Job: carry a drone's front landing gear into the fuselage, beside the battery. Four of these are used per aircraft, two a side, so 240 a year.

Datum: centreline for x, ground for z. A 3 mm aluminium upright stands at x = 57.5 to 60.5. From each of its edges two tabs stick out 4 mm, each 8 mm high, centred at z = 144 and 160. The belly's inner face is at x = 60 at z = 123, 71 at z = 140 and 74 at z = 176. The deck's underside is at z = 176.5, and beside the battery's well there is deck only from x = 57 outward. The floor is 3 mm plywood with its underside at z = 123; from x = 50.9 outward, its opening for the upright runs on 4.1 mm past each of the upright's edges, and the foot of each frame stands there. A joining strip 0.5 mm thick lies on the belly's inside from z = 172 up. The battery slides past at x = 50. A gate that reaches x = 56.5 leans on the front pair and stops the battery.

In a landing on one side's feet, each frame takes up to 307 N, up or down, through its two tabs, and the gate may add 100 N forward. Conditions are damp.

The tabs push up at touchdown and pull down on the opposite side, so the load must be held both ways, even if a glue line fails. Closed slots do that.

I laser-cut the frame from 4 mm birch plywood and varnish it. The thickness matches the tabs' 4 mm reach. Each tab carries 307 / 2 = 154 N on 3 × 4 mm, or 13 MPa of bearing, which plywood takes on its edge. The slots are 3.2 × 8.2 mm, leaving 0.1 mm of glue all round.

The outer edge follows the belly's side and the top meets the deck, so the load leaves through two bonded edges, about 50 mm along the belly and 15 mm under the deck. The foot is glued to the floor at its inner edge and on the face away from the upright. A notch 1.5 mm deep clears the joining strip. The inner edge is straight at x = 51: the battery passes with 1 mm to spare, and the gate still has 5.5 mm to lean on. About 6 mm of wood remains between that edge and the slots.

CAD program (OpenSCAD, mm):

```openscad
// Leg frame, drawn flat: X from the centreline, Y up from the ground (the brief's z), Z through the plywood.

$fn = 96;
eps = 0.01;

POD_WALL = 1.2;
BOND = 0.1;
STRIP = [12, 0.5];  // joining strip behind the fuselage's seam: width, thickness
DRAFT = 1.5;
PLY = 3;
THICK_PLY = 4;
PARTING = 178;
BELLY = 116;
RING_Y = 545;
// y, half width, bottom, top, fullness above and below the widest line, height of that line
POD = [for (row = [
    [-368, 4, 174, 182, 2.2, 2.2], [-365, 17, 164, 191, 2.3, 2.4], [-356, 32, 153, 200, 2.4, 2.7], [-340, 46, 141, 209, 2.5, 3],
    [-315, 59, 130, 219, 2.6, 3.4], [-280, 68, 121, 230, 2.7, 3.9], [-230, 74, 117, 241, 2.8, 4.5], [-170, 75, BELLY, 249, 2.8, 5],
    [-70, 75, BELLY, 254, 3, 5], [20, 74, BELLY, 254, 3.3, 5], [80, 72, BELLY, 251, 3.7, 5], [140, 69, BELLY, 245, 3.7, 5],
    [250, 62, BELLY, 236, 3.4, 5], [330, 57, BELLY, 230, 3.1, 5], [450, 49, 130, 222, 2.9, 3.6], [RING_Y, 43, 145, 216, 2.8, 2.8]
]) concat(row, [PARTING])];
DECK_Z = PARTING + PLY / 2;
LEG_Y = [-145, 297];
FLOOR_Z = 126;
BATTERY = [100, 200, 97];
DOUBLER_T = 3;
BEAM_X = 57.5;
BEAM_TAPER = [[22, 76], [42, 50]];
BEAM_TAB = 8;  // height and z of the tabs on each edge of the leg beam's aluminium uprights
BEAM_TABS = [144, 160];
LEG_FRAME_X = BATTERY[0] / 2 + 1;
LEG_FRAME_Y = LEG_Y[0] - (BEAM_TAPER[1][1] + THICK_PLY) / 2;

// Running totals, from 0
function accumulate(v) = [for (i = 0, s = 0; i <= len(v); s = s + (i < len(v) ? v[i] : 0), i = i + 1) s];

// Index of the interval of a rising list that holds x
function interval(v, x) = min(max(len([for (a = v) if (a <= x) 1]), 1), len(v) - 1) - 1;

// Cubic from a to b that leaves with slope p and arrives with slope q
function hermite(a, b, p, q, t) =
    (1 + 2 * t) * pow(1 - t, 2) * a + t * pow(1 - t, 2) * p + t * t * (3 - 2 * t) * b + t * t * (t - 1) * q;

// Slopes of the smooth cubic spline through points, from its first slope d to its last
function spline_slopes(points, d, last, c = 0, i = 0) =
    let (rest = i == len(points) - 2
        ? [last]
        : spline_slopes(points, (3 * (points[i + 2] - points[i]) - d) / (4 - c), last, 1 / (4 - c), i + 1))
    concat([d - c * rest[0]], rest);

// Rows at even steps, on curves that pass through the given ones and never overshoot them.
function even(rows, count) =
    let (
        n = len(rows) - 1,
        steps = [for (k = [0:n - 1])
            let (d = rows[k + 1] - rows[k])
            norm([d[0], max(abs(d[1]), abs(d[2]), abs(d[3]))])],
        rates = [for (k = [0:n - 1]) (rows[k + 1] - rows[k]) / steps[k]],
        slopes = [for (k = [0:n])
            k == 0 ? rates[0] :
            k == n ? rates[n - 1] :
            [for (i = [0:len(rows[0]) - 1])
                let (p = rates[k - 1][i], q = rates[k][i])
                p * q > 0 ? 2 * p * q / (p + q) : 0]],
        run = accumulate(steps)
    )
    [for (i = [0:count - 1])
        let (s = i * run[n] / (count - 1), k = interval(run, s), h = steps[k])
        hermite(rows[k], rows[k + 1], h * slopes[k], h * slopes[k + 1], (s - run[k]) / h)];

// Keeps the wall even round the shoulders
function fuller(power, size, inset) =
    -ln(2) / ln((size * pow(0.5, 1 / power) - inset / sqrt(2)) / (size - inset));

// The rows of the room inside a wall.
function sunk(rows, wall) =
    [for (k = [0:len(rows) - 1])
        let (
            row = rows[k],
            half = row[1], z0 = row[2], z1 = row[3], mid = row[6],
            d = rows[min(k + 1, len(rows) - 1)] - rows[max(k - 1, 0)],
            leans = [atan2(d[1], d[0]), atan2(-d[2], d[0]), atan2(d[3], d[0])],
            back = sin((leans[0] + leans[1] + leans[2]) / 3),
            insets = [for (t = leans) wall * (1 - back * sin(t)) / cos(t)],
            side = insets[0], low = insets[1], high = insets[2]
        )
        [row[0] + wall * back, half - side, z0 + low, z1 - high,
            fuller(row[4], half + z1 - mid, side + high),
            fuller(row[5], half + mid - z0, side + low), mid]];

// The row whose first number is at.
function between(rows, at) =
    let (
        k = interval([for (r = rows) r[0]], at),
        t = (at - rows[k][0]) / (rows[k + 1][0] - rows[k][0])
    )
    rows[k] + (rows[k + 1] - rows[k]) * t;

// The lower half of a fuselage section; it leans in from the widest line by the draft.
function belly(row, facets = 16) =
    let (
        half = row[1], mid = row[6], high = row[2] - mid, power = row[5],
        lean = tan(DRAFT) * abs(high),
        fine = [for (k = [0:400])
            let (
                t = k * 180 / 400,
                r = k > 0 && k < 400 ? pow(sin(t), 2 / power) : 0
            )
            [(half - lean * r) * sign(cos(t)) * pow(abs(cos(t)), 2 / power), mid + high * r]],
        run = accumulate([for (k = [0:399]) norm(fine[k + 1] - fine[k])]),
        step = run[400] / 16,
        points = [for (k = [0:16])
            k == 0 ? fine[0] :
            k == 16 ? fine[400] :
            let (s = k * step, i = interval(run, s))
            fine[i] + (fine[i + 1] - fine[i]) * ((s - run[i]) / (run[i + 1] - run[i]))],
        way = step / norm([lean, high]),
        slopes = spline_slopes(points, [-lean, high] * way, [-lean, -high] * way)
    )
    concat(
        [for (k = [0:15], j = [0:facets - 1])
            hermite(points[k], points[k + 1], slopes[k], slopes[k + 1], j / facets)],
        [points[16]]
    );

// The belly's section from a height up to the deck, outward from side, clear of the joining strip.
module frame_outline(y, bottom, side, thickness, glue) {
    room = sunk(even(POD, 400), POD_WALL + glue);
    a = between(room, y - thickness / 2);
    b = between(room, y + thickness / 2);
    row = a[1] - a[2] <= b[1] - b[2] ? a : b;

    difference() {
        intersection() {
            polygon(belly(row));
            translate([side, bottom])
                square([100 - side, DECK_Z - PLY - bottom]);
        }
        translate([row[1], PARTING])
            square([6 * STRIP[1], STRIP[0] + 2 * BOND], center = true);
    }
}

// Beside the battery: the leg beam's tabs lie in its closed slots, and it takes their push and pull into the belly's side and the deck
module leg_frame() {
    difference() {
        linear_extrude(height = THICK_PLY, center = true)
            frame_outline(LEG_FRAME_Y, FLOOR_Z - PLY, LEG_FRAME_X, THICK_PLY, 2 * BOND);
        for (z = BEAM_TABS)
            translate([BEAM_X + DOUBLER_T / 2, z, 0])
                cube([DOUBLER_T + 2 * BOND, BEAM_TAB + 2 * BOND, THICK_PLY + 2 * eps], center = true);
    }
}

leg_frame();
```
